Behind a window in a circuit breaker's cover, a flag must show one field when the contacts are open and another when they are closed. It turns on a 5 mm rod, 18 mm behind the cover's inner face and level with the middle of the window, between two clips 8.4 mm apart; from the left clip's inner face the window reaches 3.8 mm to the left and 18.7 mm to the right, is 15 mm high, and a steel plate stands 3.8 mm to the left. A 2 mm thick link with a 4.1 mm hole, running 1 to 3 mm left of that clip face, drives the flag at 33 mm radius from 66° above the rearward horizontal, up and forward through 49°; the forces are slight, the place is inside an electrical enclosure, and 3,000 are needed a year.

Two fields and a 49° swing call for a drum rather than a flat plate. The drum spans 105°, so each position brings its own half to the window. Twice the swing, 98°, would be too little: the window's 15 mm takes in 52° of the drum, so with the contacts closed a gap of about 1 mm would show at the window's top. Swing and window together need 101°, and the other 4° make up for the drum's taper and play. Its 17 mm radius brings it within 1 mm of the cover's inner face.

The forces are slight, so one moulding in flame-retardant polycarbonate does everything: drum, web, hub, arm and drive pin.

- **Parting at the web.** The drum runs 19 mm to one side of this plane and 3.5 mm to the other, and narrows by 0.8° each way, so both mould halves release it.
- **Drum 22.5 mm long.** This is the window's width, set 0.5 mm to the right so that it clears the steel plate.
- **Drive pin 3.9 mm across and 3.5 mm long.** Its end stops about 0.5 mm from the plate. The 2 mm link can't slip through that gap, so it needs no clip.
- **Hub 8 mm long, bored 5.2 mm.** It turns freely on the rod, with 0.2 mm beside each clip.
- **Arm's end 3 mm in radius.** With the contacts closed, it stands 1.2 mm from the cover's inner face. An end of 4 mm would leave less than 0.2 mm, which play and moulding tolerances can use up, and the arm would then strike the cover. The link's end, 4 mm in radius, comes just as close, so the link's designer is asked to shrink it to 3 mm too. That leaves 0.95 mm of steel round its 4.1 mm hole, enough for the slight forces.
- **Printed fields.** The moulding has one colour all over, and left plain it would show the same whether the contacts are open or closed. So the drum is pad-printed after moulding: the half away from the arm, which shows when they are open, is green with a white O, and the half next to the arm is red with a white I. A plain strip 1.2 mm wide stays between them, as the window's edge shows it in both positions.

The printed fields have no shape, so the model below gives them in a comment.

CAD program (CadQuery, mm):

```python
"""Contact flag, drawn with the contacts open.

x runs to the right, from 32.2 mm right of the left clip's inner face; y runs to the rear and z up, from the rod's axis.
"""

from math import acos, asin, atan2, cos, degrees, dist, radians, sin, tan
import cadquery as cq

ORIGIN = (0, 0)


def polar(centre, radius, angle):
    return centre[0] + radius * cos(radians(angle)), centre[1] + radius * sin(radians(angle))


def heading(start, end):
    return degrees(atan2(end[1] - start[1], end[0] - start[0]))


def seen_from(origin, point):
    return point[0] - origin[0], point[1] - origin[1]


DRAFT = 0.6  # degrees, on mouldings
FLAG_FIELDS = ((-36, -13.5, 157.5, 172.5), (9, 31.5, 157.5, 172.5))
FLAG_AXIS = (21, 165)
FLAG_R, FLAG_TAIL = 17, polar(FLAG_AXIS, 33, 66)
FLAG_HUBS, FLAG_ARC = ((-32, -24), (9, 17)), (103, 208)  # the arc fills the window at both ends of the swing


def side(x):
    return cq.Workplane("YZ", origin=(x, 0, 0))


def web(plane, a, radius_a, b, radius_b):
    """Two round ends and the tangents between them: an arm, a link or a slot."""
    way, spread = heading(a, b), degrees(acos((radius_a - radius_b) / dist(a, b)))
    a1, a2 = (polar(a, radius_a, way + s * spread) for s in (-1, 1))
    b1, b2 = (polar(b, radius_b, way + s * spread) for s in (-1, 1))
    return (
        plane.moveTo(*a1)
        .lineTo(*b1)
        .threePointArc(polar(b, radius_b, way), b2)
        .lineTo(*a2)
        .threePointArc(polar(a, -radius_a, way), a1)
        .close()
    )


def sector(plane, inner, outer, start, end, inset=0):
    """A ring sector, with all its sides moved in by the inset."""
    middle = (start + end) / 2
    inner, outer = inner + inset, outer - inset
    turn_i, turn_o = degrees(asin(inset / inner)), degrees(asin(inset / outer))
    i0, i1, i2 = (polar(ORIGIN, inner, a) for a in (start + turn_i, middle, end - turn_i))
    o0, o1, o2 = (polar(ORIGIN, outer, a) for a in (start + turn_o, middle, end - turn_o))
    return plane.moveTo(*i0).lineTo(*o0).threePointArc(o1, o2).lineTo(*i2).threePointArc(i1, i0).close()


def peg(x, d, depth, centre):
    """A round feature from a side plane, along its normal (against it for a negative depth), narrowing by the draft."""
    far = d / 2 - abs(depth) * tan(radians(DRAFT))
    way = cq.Vector(1 if depth > 0 else -1, 0, 0)
    return cq.Workplane(obj=cq.Solid.makeCone(d / 2, far, abs(depth), cq.Vector(x, *centre), way))


def core(x, d, depth, centre):
    """A moulded hole, which has its size at half its depth."""
    return peg(x, d + abs(depth) * tan(radians(DRAFT)), depth, centre)


def drum(x, end):
    """The drum from x to its end, narrowing on all sides."""
    inset = abs(end - x) * tan(radians(0.8))
    near = sector(side(x), FLAG_R - 2.3, FLAG_R, *FLAG_ARC)
    far = sector(side(end), FLAG_R - 2.3, FLAG_R, *FLAG_ARC, inset=inset)
    return cq.Workplane(obj=cq.Solid.makeLoft([near.val(), far.val()]))


def flag_features(window, hub):
    """A drum behind its window, on a web and hub. The mould parts at the web."""
    spoke = sector(side(hub[0]), 3, FLAG_R - 1, FLAG_ARC[0] + 2, FLAG_ARC[1] - 2).extrude(2.5)
    return (
        drum(hub[0], window[1] + 0.5)
        .union(drum(hub[0], window[0] + 0.5))
        .union(spoke)
        .union(peg(hub[0], 10, hub[1] - hub[0], ORIGIN))
    )


# Pad-printed on the drum after moulding: red with a white I from 103 to 153.5 degrees, green with a white O from 157.5 to 208.
tail, hub = seen_from(FLAG_AXIS, FLAG_TAIL), FLAG_HUBS[0]
flag = (
    flag_features(FLAG_FIELDS[0], hub)
    .union(web(side(hub[0]), ORIGIN, 4.5, tail, 3).extrude(2.5))  # the small end clears the cover
    .union(peg(hub[0], 3.9, -3.5, tail))
    .cut(core(hub[1], 5.2, hub[0] - hub[1], ORIGIN))
)

result = flag
```
